This bracket joins a robot's roll hub to the servo that swings the limb.

Datum: hip centre; x outward along the roll axis, z up.
- Hub: a vertical slot 12.05 mm wide with its floor at x = −41. M2 threads at z = ±8.3. Hub diameter 22 mm.
- The body wall lies at x = −42. The bracket rolls ±90° past it.
- Swing servo: middle plane at z = 40, tail at x = −35. Its lugs are 31 mm wide and 7 mm deep, with faces 13.5 mm either side of the middle plane and M2 threads at x = −31.5, y = ±12. A raised crown 18 mm wide stands between the lug holes.
- Six wires come out of the hub on the roll axis and go up to the servo. A 12.4 × 4.5 mm plug must pass beside two wires.
- Load: 4.3 N m bending about y, from 15 N at the foot and a stalled joint.
- Quantity: 12 a year.

Nearly all the limb's moment runs through a stem only 12 mm wide. I make it a channel 6 mm deep, with a 2 mm floor and 1.5 mm walls, which also shelters the wires. Its section modulus is about 24 mm³, but only 18 mm³ beside the wires' slot, where the floor is gone, so 4.3 N m gives up to 240 MPa. That calls for 7075-T6 if a comfortable margin is to remain.

All of the shape but a small chamfer at the back opens to the front, so one milling set-up cuts it. A drill jig adds the lug holes.

The back keys into the hub's slot and stays 1 mm clear of the wall. At the roll axis a 9 × 13 mm slot, as wide as the channel, passes plug and wires together. At the top, the head widens to 31 mm and four 2 mm tabs reach over the servo's lugs, with 0.1 mm play at each face. An 18.4 mm notch between them clears the crown. The screws thus load the servo at all four lugs.

CAD program (CadQuery, mm):

```python
"""Hip mount."""

import math
import cadquery as cq

HIP_R = 187  # ring centre to hip centre, along the roll axis
M2 = 2
M3 = 3
CLEAR = {M2: 2.2, M3: 3.2}
LEAD_IN = 0.3
SERVO_TAIL = 35
SERVO_FACE = 13.5  # middle plane to each lug face
SERVO_CROWN = 15.5
SERVO_LUG_W = 31
SERVO_LUG_L = 7
SERVO_LUGS = [(-31.5, -12), (-31.5, 12)]
DISC_T = 2
FORK_T = 2
FORK_IN = 17  # axis to the web, and middle plane to each cheek
FORK_OUT = FORK_IN + FORK_T
DISC_FACE = FORK_OUT + DISC_T
SWING_Z = FORK_OUT + DISC_FACE  # hip centre to the middle of the swing servo
ROLL_BEARING = (20, 27, 4)
ROLL_FLANGE = (28.5, 0.8)
ROLL_GAP = 5.5
END_PLAY = 0.1  # the hub between its flange and the horn
HORN_SHOULDER = 0.3
HORN_GAP = 0.5
HUB_Z = SERVO_CROWN - SERVO_FACE + HORN_GAP + DISC_T + HORN_SHOULDER
REAR_BEARING_Z = HUB_Z + END_PLAY
WINDOW_Z = REAR_BEARING_Z + ROLL_BEARING[2] + ROLL_GAP / 2
FRONT_BEARING_Z = WINDOW_Z + ROLL_GAP / 2 + ROLL_BEARING[2]
BLOCK_T = FRONT_BEARING_Z - ROLL_FLANGE[1]
BLOCK_FRONT = 142.2
BLOCK_R = BLOCK_FRONT - BLOCK_T
HUB_R = BLOCK_R + HUB_Z
HUB_JOURNAL_L = FRONT_BEARING_Z - HUB_Z
HUB_FLANGE_T = 4
HUB_KEY_DEPTH = 1
HUB_L = HUB_JOURNAL_L + HUB_FLANGE_T
HUB_PASSAGE = (10.5, 13, 1.5)
MOUNT_BACK = HUB_R + HUB_L - HUB_KEY_DEPTH - HIP_R
MOUNT_FRONT, MOUNT_SEAT = -SERVO_TAIL + SERVO_LUG_L, -SERVO_TAIL
MOUNT_FLOOR, MOUNT_TAB_T, MOUNT_PLAY, MOUNT_NOTCH_W = 2, 2, 0.1, 18.4
STEM_W, STEM_WALL, STEM_FOOT, STEM_R = 12, 1.5, -12, 2.2
STEM_TIP_W, STEM_TIP_L = 3, 4
MOUNT_SCREW_Z, MOUNT_SLOT = 8.3, (STEM_W - 2 * STEM_WALL, *HUB_PASSAGE[1:])
MOUNT_GAP = SERVO_FACE + MOUNT_PLAY


def mount_outline():
    """Head and stem, seen along the roll axis: (y, z) corners with their radii."""
    low, high = SWING_Z - MOUNT_GAP - MOUNT_TAB_T, SWING_Z + MOUNT_GAP + MOUNT_TAB_T
    half = [(STEM_TIP_W / 2, STEM_FOOT - STEM_TIP_L, 0), (STEM_TIP_W / 2, STEM_FOOT, STEM_R), (STEM_W / 2, STEM_FOOT, 0),
            (STEM_W / 2, low, STEM_R), (SERVO_LUG_W / 2, low, 0), (SERVO_LUG_W / 2, high, 0)]
    return half + [(-y, z, r) for y, z, r in half[::-1]]


back = cq.Workplane("YZ", origin=(MOUNT_BACK, 0, 0))
floor = cq.Workplane("YZ", origin=(MOUNT_BACK + MOUNT_FLOOR, 0, 0))
rounded = [(y, z) for y, z, r in mount_outline() if r]

mount = (
    back.polyline([(y, z) for y, z, _ in mount_outline()]).close()
    .extrude(MOUNT_SEAT - MOUNT_BACK)
    .edges("|X")
    .filter(lambda e: any(math.dist((e.Center().y, e.Center().z), p) < 0.01 for p in rounded))
    .fillet(STEM_R)
)

# four tabs for the swing servo's lugs
tabs = (
    cq.Workplane("YZ", origin=(MOUNT_SEAT, 0, SWING_Z))
    .rarray((SERVO_LUG_W + MOUNT_NOTCH_W) / 2, 2 * MOUNT_GAP + MOUNT_TAB_T, 2, 2)
    .rect((SERVO_LUG_W - MOUNT_NOTCH_W) / 2, MOUNT_TAB_T)
    .extrude(MOUNT_FRONT - MOUNT_SEAT)
)
mount = (
    mount.union(tabs)
    .faces(">X").edges("|Y")
    .filter(lambda e: abs(e.Center().z - SWING_Z) < MOUNT_GAP + 0.01)
    .chamfer(2 * LEAD_IN)
)

# channel for the lead
channel = (
    floor.center(0, STEM_FOOT + STEM_WALL + SWING_Z)
    .rect(STEM_W - 2 * STEM_WALL, 2 * SWING_Z)
    .extrude(MOUNT_FRONT - MOUNT_BACK)
    .edges("|X").fillet(STEM_R)
)
tip = (
    floor.center(0, STEM_FOOT - STEM_TIP_L)
    .rect(STEM_W, 2 * STEM_TIP_L)
    .extrude(MOUNT_FRONT - MOUNT_BACK)
)
mount = mount.cut(channel).cut(tip)

# the head is a thin plate either side of the channel
pockets = (
    floor.center(0, SWING_Z)
    .rarray(STEM_W + SERVO_LUG_W, 1, 2, 1)
    .rect(SERVO_LUG_W, 2 * MOUNT_GAP)
    .extrude(MOUNT_FRONT - MOUNT_BACK)
    .edges("|X").fillet(STEM_R)
)
mount = mount.cut(pockets)

# the leads' way, as wide as the channel: a bus plug passes it beside the other lead's wires
slot_w, slot_l, slot_r = MOUNT_SLOT
slot = back.rect(slot_w, slot_l).extrude(MOUNT_FLOOR).edges("|X").fillet(slot_r)
mount = (
    mount.cut(slot)
    .faces("<X")
    .edges(cq.selectors.BoxSelector(
        (MOUNT_BACK - 1, -slot_w / 2 - 0.1, -slot_l / 2 - 0.1),
        (MOUNT_BACK + 1, slot_w / 2 + 0.1, slot_l / 2 + 0.1),
        boundingbox=True,
    ))
    .chamfer(LEAD_IN)
)

mount = (
    mount.copyWorkplane(cq.Workplane("YZ", origin=(MOUNT_FRONT, 0, 0)))
    .pushPoints([(0, MOUNT_SCREW_Z), (0, -MOUNT_SCREW_Z)])
    .hole(CLEAR[M2])
    .copyWorkplane(cq.Workplane("XY", origin=(0, 0, SWING_Z + MOUNT_GAP + MOUNT_TAB_T)))
    .pushPoints(SERVO_LUGS)
    .hole(CLEAR[M2])
)

result = mount
```
